A short lock cylinder needs a pivot at each end, the same part for both: two per unit, 2,000 a year.

Each turns on a 20 mm pin, between faces 66 mm apart. One is joined to the cylinder's base, 63 mm in diameter, the other to the end of a 30 mm rod; both can be shaped to receive it. With the rod drawn in, the rod-end pin's centre stands only 20 mm from the face of the cylinder's end cap, and the two must not touch.

The push is 41 kN in service and 75 kN in a knock; the pull is 26 kN. It rocks through small angles in grit, without a separate bush, and the driver greases it with an ordinary gun.

The end cap limits the outside: at 32 mm across, the eye stops 4 mm short of it, which leaves some room for the weld to the rod. The wall round the 20 mm bore is then 6 mm.

With so little wall, I take the bearing area from length. At 64 mm it fills the gap with 1 mm free on each side, and the knock presses 75,000 / (20 × 64) = 59 MPa on the pin. In the pull the two walls, one of them cut by a 6 mm grease hole, carry 26,000 / (6 × (64 + 58)) = 36 MPa.

It is turned from S355 bar, because it is welded to both the base and the rod. The bore is finished after welding. An M6 grease nipple screws into a radial hole at mid-length and feeds the bore directly. The edges have 0.5 mm chamfers.

CAD program (CadQuery, mm):

```python
"""Eye."""

import cadquery as cq

ANCHOR_D = 20
EDGE = 0.5
EYE_D = 32
EYE_L = 64
NIPPLE_D = 6

eye = (
    cq.Workplane("XY")
    .cylinder(EYE_L, EYE_D / 2)
    .faces(">Z")
    .workplane()
    .hole(ANCHOR_D)
    .edges("%CIRCLE")
    .chamfer(EDGE)
)

nipple = cq.Workplane("YZ").circle(NIPPLE_D / 2).extrude(EYE_D / 2)

result = eye.cut(nipple)
```
